- Covers the body side of a robot's forearm, over a joint, a motor and the wrist.
- Datum: elbow axis; z up the forearm, the covered side toward −x.
- Frame: face at x = −13, M4 threads at y ±30, z −200. Its edges at y = ±42 have M3 threads at x −10, z −124 and −178. From z = −115 upward its ring stands out to x = −42.
- Joint: 68 across on the z axis, down to z = −182.
- Motor: 40 across at z = −211.5, tail at x = −39, with a plug there. Its lead comes from the joint above; a second one runs on from the plug to the hand.
- Wrist at z = −300: a 60 mm drum turns up to x = −25, and the four screw heads in its end, within 16.5 of the axis, up to x = −26. A hand plate, 60 wide, swings 90° each way, 40 from the wrist's axis.
- Taken off to service the motor; 8 a year.

The shell has a 2.5 mm wall with slanted corners, printed in PA12 powder, since eight a year can't carry a mould. It stands out to x = −45, which leaves 3.5 mm behind the motor's tail.

Toward the wrist it draws in to x = −29 and narrows, so that the hand plate can swing past. There its edge steps back to x = −25.5, half a millimetre outside the drum, and the wall passes the drum's screw heads by 0.7 mm.

Two posts carry M4 screws, with the heads 9 mm from the frame. Thin walls would gape at the upper end, so two lips, 2.5 mm thick, lap over the frame's edges and take M3 screws. Two windows, 32 mm wide, face inward. The lower one lies over the motor's plug, and the lead loops out of the upper one and into it; the hand's lead comes out there too. A shallow groove runs round at z = −188.

The model, in CadQuery:

```python
"""Forearm inner cover."""

import math
import cadquery as cq

CLEAR = {3: 3.4, 4: 4.5, 5: 5.5, 6: 6.6, 8: 9.0}
COUNTERBORE = {3: 6.5, 4: 8.0, 5: 9.5, 6: 11.0, 8: 15.0}
SEAM = (1, 0.7)
FOREARM_COVER_SCREWS = [(-30, -200), (30, -200)]
ARM_DEPTH = 42
FOREARM_BLADE = (-13, 23)
FOREARM_MID = sum(FOREARM_BLADE) / 2
LIP_T, LIP_SCREWS = 2.5, [(FOREARM_MID - 15, z) for z in (-124, -178)]  # x, z; the forearm's covers lap over its blade

# z, inner, outer, half
FOREARM_ROWS = [(-116, -45, 50, 44), (-235, -45, 50, 42), (-262, -36, 46, 35), (-300, -30, 44, 33), (-320, -29, 44, 26), (-332, -29, 43, 16)]


def forearm_row(z, inner, outer, half, wall=0.0):
    """A rounded octagon across the forearm, moved inward by the wall."""
    u = 14 + wall * math.tan(math.atan2(12, 14) / 2)
    v = half - 12 - wall * math.tan(math.atan2(14, 12) / 2)
    x0, x1, y1 = inner + wall, outer - wall, half - wall
    corners = [(x0, -v), (inner + u, -y1), (outer - u, -y1), (x1, -v), (x1, v), (outer - u, y1), (inner + u, y1), (x0, v)]
    face = cq.Face.makeFromWires(cq.Wire.makePolygon([cq.Vector(x, y, z) for x, y in corners], close=True))
    return face.fillet2D(6 - wall, face.Vertices()).outerWire()


def skin(wall=0.0, past=0.0):
    """A body lofted through the forearm's rows, less a wall; past: it runs on beyond its first and last rows."""
    levels = [r[0] for r in FOREARM_ROWS]
    levels[0] += past
    levels[-1] -= past
    wires = [forearm_row(z, *row[1:], wall=wall) for z, row in zip(levels, FOREARM_ROWS)]
    return cq.Workplane(obj=cq.Solid.makeLoft(wires, True))


face = FOREARM_BLADE[0]

# the inner side of the hollow forearm
side = (
    cq.Workplane("XZ")
    .polyline([(face - 0.2, -100), (face - 0.2, -255), (-25.5, -262), (-25.5, -340), (-70, -340), (-70, -100)])
    .close()
    .extrude(60, both=True)
)
cover = skin().cut(skin(2.5, past=1)).intersect(side)

# a shallow groove round the cover
groove = cq.Workplane("XY").box(120, 120, SEAM[0]).translate((0, 0, -188)).cut(skin(SEAM[1]))
cover = cover.cut(groove)

# lips
lip_x0, lip_x1 = face - 7, FOREARM_MID - 11.5
lips = (
    cq.Workplane("XY")
    .box(lip_x1 - lip_x0, LIP_T, 66)
    .edges("|Y")
    .fillet(2)
    .translate(((lip_x0 + lip_x1) / 2, ARM_DEPTH + LIP_T / 2, -151))
    .mirror("XZ", union=True)
)
lip_holes = cq.Workplane("XZ").pushPoints(LIP_SCREWS).circle(CLEAR[3] / 2).extrude(60, both=True)
cover = cover.union(lips).cut(lip_holes)

# posts from the frame's face out to the skin; the screws' heads sit 9 further out
inner = cq.Workplane("YZ", origin=(face, 0, 0)).pushPoints(FOREARM_COVER_SCREWS)
head = cq.Workplane("YZ", origin=(face - 9, 0, 0)).pushPoints(FOREARM_COVER_SCREWS)
posts = inner.circle(6).extrude(-120).intersect(skin(1))
cover = (
    cover.union(posts)
    .cut(inner.circle(CLEAR[4] / 2).extrude(-120))
    .cut(head.circle((COUNTERBORE[4] + 0.5) / 2).extrude(-120))
)

# windows
for z0, z1 in ((-190, -150), (-232, -202)):
    window = cq.Workplane("XY").box(22, 32, z1 - z0).edges("|X").fillet(4)
    cover = cover.cut(window.translate((-49, 0, (z0 + z1) / 2)))

result = cover
```
